This arm carries one motor of a folding quadcopter and swings 112 degrees rearward on an M3 pivot in a fork, 10.3 mm high inside, that reaches 16.5 mm out and clears a 7.8 mm radius. From the pivot axis at mid-height, the motor seat's centre is 174 mm out, 1 mm forward and 8 mm up, its axis leaning 11 degrees back toward the pivot and 5.5 degrees forward; the motor is 27.5 mm across with M3 holes in pairs 16 and 19 mm apart, and stands on a 1.9 mm aluminium cross plate whose four diagonal ears, 7 mm wide, reach 20.5 mm from its centre. It also holds a 6 mm sprung lock pin, 8.6 mm long, 11 mm out and retracting flush with the underside, a 28 x 13 x 4.2 mm speed controller, a 5 mm lamp at the tip under a lens with a 7.8 mm spigot, 3 mm long, leads entering from the rear beside the fork, and a leg, 7 mm wide and 6 mm thick, hinged on an M2 screw 10.2 mm below the motor seat, which stands 10 degrees outward of the motor's axis and folds toward the pivot to 87 degrees from it; it takes 20 N upward at the motor, gets warm there, and 50 are needed a year.

Bending and wiring share one beam. It is PETG, 15 x 10 mm, printed lying flat so that the layers run along it. Everything below the beam's underside is cut off level, which gives the print a flat bed face.

A 9 x 5 mm channel carries the leads. It starts with a flared mouth on the rear side, and slots in the top let wires out to the controller and motor. The first slot is the weakest section: 20 N x 124 mm / 128 mm³ = 19 MPa, well under PETG's strength of roughly 45 MPa.

The root is round, with 7.5 mm radius, and 10 mm high, so it turns in the fork with 0.3 mm of play. The lock pin's bore is 6.2 mm wide and 8.6 mm deep.

The 30 mm motor pad has 4.45 mm holes for pressed-in metal sleeves, so the screws don't clamp warm plastic. Beneath it, two lugs hold the leg, and the slot between them ends in the leg's two stops.

CAD program (CadQuery, mm):

```python
"""Front right arm."""

import math
import cadquery as cq

SIDES = (1, -1)
LEAD_IN = 0.3

PIVOT = (45.5, 69)  # x, y on the right side
MOTOR = (199, 147, 30)  # x, y, and z of the pad's top
LEAN = 12.5  # of the fold axis, outward
WAY = -1  # 1 folds anticlockwise from above
TIE = 73  # from the pivot to the speed controller's middle
ARM_W, ARM_H, ARM_CHAMFER = 15, 10, 1.5
CHANNEL = (9, 5)
WIRE_ENTRY = [(11, 8), (16, 3), (18, 0), (24, 0), (24, 4.5), (22, 6), (22, 8)]  # flared mouth of the channel, along the arm and toward the side that it folds to
CHANNEL_FROM = 18
SLOT_SIZE, SLOT_CORNER, SLOT_FROM_TIE, SLOT_FROM_MOTOR = (8, 7.4), 2, 21, 24
PAD_R, PAD_H = 15, 10
MOTOR_SLEEVE, MOTOR_SEAT, SLEEVE_PRESS = 4.5, 6, 0.05  # the motor screws clamp metal sleeves, so they stay tight in a warm pad
LOCK_R = 11
LOCK_BORE = 6.2
LOCK_LENGTH = 8.6
LAMP_X, LAMP_Z, LAMP_FACE, LENS_SPIGOT = 11, -5.5, 16.5, 3
LEG_PIVOT, LEG_LEAN, LEG_W, LEG_T, LEG_PLAY = (0, -10.2), 10, 7, 6, 0.3
LUG_NEAR = 7
LUG_FAR = 11
LEG_NUT_Y = 9.4
LEG_SLEEVE = (3.5, 4)
LEG_RAISED = 87
ESC_SIZE = (28, 13, 4.2)
ESC_SEAT = 0.4
MOTOR_HOLES = [(r * math.cos(math.radians(a)), r * math.sin(math.radians(a))) for r, a in ((8, 45), (9.5, 135), (8, 225), (9.5, 315))]
EAR_R = 17
EAR_W = 7


def unit(degrees):
    return cq.Vector(math.cos(math.radians(degrees)), math.sin(math.radians(degrees)), 0)


def pad_place():
    """Top of the motor pad: level, x pointing away from the body."""
    out = (MOTOR[0] - PIVOT[0], MOTOR[1] - PIVOT[1], 0)
    return cq.Location(cq.Plane(origin=MOTOR, xDir=out, normal=(0, 0, 1)))


def arm_place():
    """Middle of the arm's root: z is the fold axis, x runs down the beam to the edge of the pad."""
    edge = cq.Vector(*(pad_place() * cq.Location((-PAD_R, 0, -PAD_H / 2))).toTuple()[0])
    lean = math.radians(LEAN)
    root = cq.Vector(PIVOT[0], PIVOT[1], edge.z + (edge.x - PIVOT[0]) * math.tan(lean))
    return cq.Location(cq.Plane(origin=root, xDir=edge - root, normal=(math.sin(lean), 0, math.cos(lean))))


def block(x, y, z):
    return cq.Workplane(origin=(x[0], y[0], z[0])).box(x[1] - x[0], y[1] - y[0], z[1] - z[0], centered=False)


def rod(d, start, way, length):
    return cq.Workplane(obj=cq.Solid.makeCylinder(d / 2, length, cq.Vector(*start), cq.Vector(*way)))


def bore(d, start, way, depth):
    """A hole with its lead-in, to be subtracted."""
    mouth = cq.Solid.makeCone(d / 2 + LEAD_IN, d / 2, LEAD_IN, cq.Vector(*start), cq.Vector(*way))
    return rod(d, start, way, depth).union(cq.Workplane(obj=mouth))


pad = arm_place().inverse * pad_place()
length = pad.toTuple()[0][0]

head = (
    cq.Workplane("XZ")
    .polyline([(0, 0), (PAD_R, 0), (PAD_R, -PAD_H + 3.5), (PAD_R - 2.5, -PAD_H), (0, -PAD_H)])
    .close()
    .revolve(360, (0, 0, 0), (0, 1, 0))
)
# lamp housing
head = head.union(
    cq.Workplane("YZ", origin=(9, 0, LAMP_Z))
    .rect(12, -2 * LAMP_Z)
    .extrude(LAMP_FACE - 9)
    .edges("|X")
    .chamfer(1.5)
)
# lugs for the leg; the beam's underside runs on through them
head = head.union(
    cq.Workplane("XZ", origin=(0, LUG_FAR, 0))
    .polyline([(-6, -PAD_H + 1), (-6, -PAD_H - 5), (3.5, -PAD_H - 5), (6.5, -PAD_H + 1)])
    .close()
    .extrude(LUG_FAR + LUG_NEAR)
)

# lamp leads under a gable
head_room = (
    cq.Workplane("YZ", origin=(-PAD_R - 3, 0, 0))
    .polyline([(1.9, -6), (1.9, -4.2), (0, -2.3), (-1.9, -4.2), (-1.9, -6)])
    .close()
    .extrude(LAMP_X + PAD_R + 3)
    .union(rod(6, (LAMP_X, 0, LAMP_Z), (1, 0, 0), 10))
    .union(rod(8.2, (LAMP_FACE - LENS_SPIGOT, 0, LAMP_Z), (1, 0, 0), 5))
)
for x, y in MOTOR_HOLES:
    head_room = head_room.union(bore(MOTOR_SLEEVE - SLEEVE_PRESS, (x, y, 0), (0, 0, -1), PAD_H))
    head_room = head_room.union(rod(6.2, (x, y, -MOTOR_SEAT), (0, 0, -1), 10))

# the leg's slot ends in its two stops
hub = cq.Vector(LEG_PIVOT[0], LEG_PIVOT[1], 0)
shoulder, roof = hub + unit(LEG_LEAN) * (LEG_T / 2), hub + unit(180 - LEG_RAISED) * (LEG_T / 2)
corner = hub + unit((LEG_LEAN + 180 - LEG_RAISED) / 2) * (LEG_T / 2)
leg_slot = (
    cq.Workplane("XZ", origin=(0, LEG_W / 2, 0))
    .polyline([shoulder, shoulder + unit(LEG_LEAN - 90) * 10, cq.Vector(-24, -22, 0), roof + unit(270 - LEG_RAISED) * 25, roof, corner])
    .close()
    .extrude(LEG_W + LEG_PLAY)
    .union(rod(LEG_T + 2 * LEG_PLAY, (hub.x, LEG_W / 2, hub.y), (0, -1, 0), LEG_W + LEG_PLAY))
)
# behind the lugs the slot is wider, and runs into the motor screws' wells
wide_slot = (
    cq.Workplane("XZ", origin=(0, LEG_W / 2 + 1, 0))
    .polyline([roof + unit(270 - LEG_RAISED) * 4.5, roof + unit(270 - LEG_RAISED) * 25, cq.Vector(-24, -22, 0), cq.Vector(-4.5, -22, 0)])
    .close()
    .extrude(LEG_W + 2)
)
# the nut's pocket
nut = (
    cq.Workplane("XZ", origin=(0, LEG_NUT_Y, 0))
    .polyline([hub + unit(angle) * (2.1 / math.cos(math.radians(30))) for angle in range(30, 390, 60)])
    .close()
    .extrude(-PAD_R)
)
head_room = (
    head_room.union(leg_slot)
    .union(wide_slot)
    .union(rod(2.2, (hub.x, 0, hub.y), (0, 1, 0), PAD_R))
    .union(rod(LEG_SLEEVE[0] + 0.2, (hub.x, 0, hub.y), (0, -1, 0), PAD_R))
    .union(rod(5.6, (hub.x, -LUG_NEAR, hub.y), (0, -1, 0), PAD_R))
    .union(nut)
)

trim = block((-25, 25), (-20, 20), (-PAD_H - 10, -PAD_H)).union(rod(2 * PAD_R, (0, 0, 0), (0, 0, 1), 10))
for angle in (45, 135):
    trim = trim.union(cq.Workplane().slot2D(2 * EAR_R + EAR_W + 4, EAR_W + 4, angle).extrude(10))

part = (
    cq.Workplane(origin=(0, 0, -ARM_H / 2))
    .moveTo(0, -ARM_W / 2)
    .lineTo(length - 6, -ARM_W / 2)
    .lineTo(length - 6, ARM_W / 2)
    .lineTo(0, ARM_W / 2)
    .threePointArc((-ARM_W / 2, 0), (0, -ARM_W / 2))
    .close()
    .extrude(ARM_H)
    .faces("<Z or >Z")
    .edges("not >X")
    .chamfer(ARM_CHAMFER)
)
part = (
    part.cut(cq.Workplane(obj=trim.val().moved(pad)))
    .union(cq.Workplane(obj=head.val().moved(pad)))
    .cut(cq.Workplane(obj=head_room.val().moved(pad)))
    .cut(block((-20, length + 40), (-40, 40), (-40, -ARM_H / 2)))
)

# wire channel, its entry on the side that folds in, and three slots in the top
channel = (
    cq.Workplane("YZ", origin=(CHANNEL_FROM, 0, 0))
    .rect(*CHANNEL)
    .extrude(length - PAD_R - CHANNEL_FROM - 1)
    .edges("|X")
    .chamfer(1)
)
entry = (
    cq.Workplane(origin=(0, 0, -CHANNEL[1] / 2))
    .polyline([(s, WAY * t) for s, t in WIRE_ENTRY])
    .close()
    .extrude(CHANNEL[1])
)
tie_slots = (
    cq.Workplane()
    .pushPoints([(TIE + s * SLOT_FROM_TIE, 0) for s in SIDES])
    .rect(*SLOT_SIZE)
    .extrude(ARM_H)
    .edges("|Z")
    .fillet(SLOT_CORNER)
)
motor_slot = (
    cq.Workplane(origin=(length - SLOT_FROM_MOTOR, 0, 0))
    .rect(SLOT_SIZE[0], CHANNEL[0])
    .extrude(ARM_H)
    .edges("|Z")
    .fillet(SLOT_CORNER)
)
esc_seat = cq.Workplane(origin=(TIE, 0, ARM_H / 2)).box(ESC_SIZE[0] + 3, ARM_W, 2 * ESC_SEAT)
part = part.cut(channel).cut(entry).cut(tie_slots).cut(motor_slot).cut(esc_seat)

# pivot hole, and the bore of the lock pin
part = part.cut(bore(2 * 1.6, (0, 0, ARM_H / 2), (0, 0, -1), ARM_H))
part = part.cut(bore(LOCK_BORE, (LOCK_R, 0, -ARM_H / 2), (0, 0, 1), LOCK_LENGTH))

result = part
```
